Each shoulder drive of a small robot arm stands on a turntable, and a load held out in front tries to tip its gear case forward; a brace on each flank, 100 a year in all, ties the case's rear half down. The joint's axis is 73 mm above the turntable. Measured back from that axis, the flank has M3 threads at 56 and 92 mm, both 48.5 mm above the turntable, and M4 screws come up through the turntable at 57 and 83 mm, 3 mm out from the flank. At the peak of 50 N m on one case a brace is pulled up with about 160 N, and a 30 mm wide strut swings past close to the flank, its lower edge 58 mm above the turntable when it lies back. On one strut a cable tie, 98 mm from the axis, stands 1 mm below that edge.

The strut swings in the brace's own plane, so the brace must end below it. At 56 mm high it passes with 2 mm to spare, and the cable tie with 1 mm. It is 52 mm long, which takes in both pairs of screws.

With 160 N on it, a flat plate is ample, and the foot's screws decide its thickness. They enter the lower edge, and 6 mm leaves 1 mm of metal on each side of an M4 thread. The threads are 10.5 mm deep, because the plate is pulled along them. Two plain 3.4 mm holes take the screws into the flank. Without a folded foot, the plate needs no room on the turntable beyond its own thickness.

It is laser-cut from 6061, then drilled and tapped. The two upper corners have a 3 mm radius; the lower ones stay square, for the longest seat. Both faces are alike, so one piece fits either flank. It is tumbled and painted.

CAD program (FreeCAD, mm):

```python
"""Cheek: x runs back from the joint's axis and y down from it, so the turntable is at y = 73; z = 0 is the middle of the plate's thickness."""

import FreeCAD as App
import Part
from FreeCAD import Vector

PITCH = {2: 0.4, 2.5: 0.45, 3: 0.5, 4: 0.7, 5: 0.8, 6: 1, 8: 1.25}
CORE = {2: 1.6, 2.5: 2.05, 3: 2.5, 4: 3.3, 5: 4.2, 6: 5, 8: 6.8}
CLEAR = {2: 2.4, 2.5: 2.9, 3: 3.4, 4: 4.5, 5: 5.5, 6: 6.6, 8: 9}
PAD_Y = 73
CHEEK_SCREWS = [(56, 24.5), (92, 24.5)]
CHEEK_X, CHEEK_TOP, CHEEK_T, CHEEK_FEET = (50, 102), 17, 6, (57, 83)
PY = Vector(0, 1, 0)
PZ = Vector(0, 0, 1)


def block(x, y, z):
    """A box from and to along each axis."""
    return Part.makeBox(x[1] - x[0], y[1] - y[0], z[1] - z[0], Vector(x[0], y[0], z[0]))


def both(size):
    return -size / 2, size / 2


def drilled(shape, points, way, d, depth):
    """Holes from points on a face that looks along way."""
    return shape.cut([Part.makeCylinder(d / 2, depth, p, -way) for p in points])


def tapped(shape, points, way, d, depth):
    """A blind thread, with room for the tap's lead under it."""
    shape = drilled(shape, points, way, CORE[d], depth + 2 * PITCH[d])
    return drilled(shape, points, way, d, depth)


cheek = block(CHEEK_X, (CHEEK_TOP, PAD_Y), both(CHEEK_T))
corners = [
    e for e in cheek.Edges
    if abs(e.CenterOfMass.y - CHEEK_TOP) < 1e-3 and abs(e.CenterOfMass.z) < 1e-3
]
cheek = cheek.makeFillet(3, corners)
cheek = drilled(cheek, [Vector(x, y, CHEEK_T / 2) for x, y in CHEEK_SCREWS], PZ, CLEAR[3], CHEEK_T)
cheek = tapped(cheek, [Vector(x, PAD_Y, 0) for x in CHEEK_FEET], PY, 4, 10.5)

result = cheek.removeSplitter()
Part.show(result)
```
